Please design the pin that lifts a silicon wafer off a transfer blade and sets it on the platen. Three of them work together.

Take the floor of the pin's socket as z = 0. The socket is 3.1 mm wide and 4 deep, and it travels 32 mm upward. The pin passes a 3.4 mm hole through the platen, from z = 41 to the platen's face at z = 76. With the socket down, the pin must lie below that face. The blade brings the wafer with its underside at z = 101, in a pocket 2 mm deep, and the wafer must come clear of the rim.

A wafer weighs 28 g. If one stays clamped by mistake, a single pin may take the drive's full 120 N. The tip is near fluorine plasma and must not mark or contaminate silicon. Worn pins are changed from above. 120 a year.

The length follows from the two end positions. At 75 mm the tip rests 1 mm under the platen's face. Raised by 32 mm it reaches z = 107, which lifts the wafer 6 mm off the blade and 4 mm over the pocket's rim.

Alumina stands the plasma and leaves no metal on the wafer. A 3 mm rod has 0.2 mm of air all round in the platen's hole. It stands loose in its socket, so a worn pin is simply drawn out upward.

The full 120 N on one pin gives 120/7.1 = 17 MPa of compression, which is little for alumina, and a rod this short is far from buckling.

The pin is ground from fired rod. Both ends have the same 0.3 mm chamfer, so it finds its socket, has no sharp edge under the wafer and can't be put in upside down.

The part in CadQuery (millimetres):

```python
"""Lift pin."""

import cadquery as cq

PLATEN_TOP = 1075
PIN_D = 3
SPIDER_Z = 998

result = (
    cq.Workplane("XY")
    .circle(PIN_D / 2)
    .extrude(PLATEN_TOP - SPIDER_Z - 2)
    .edges("%CIRCLE")
    .chamfer(0.3)
)
```
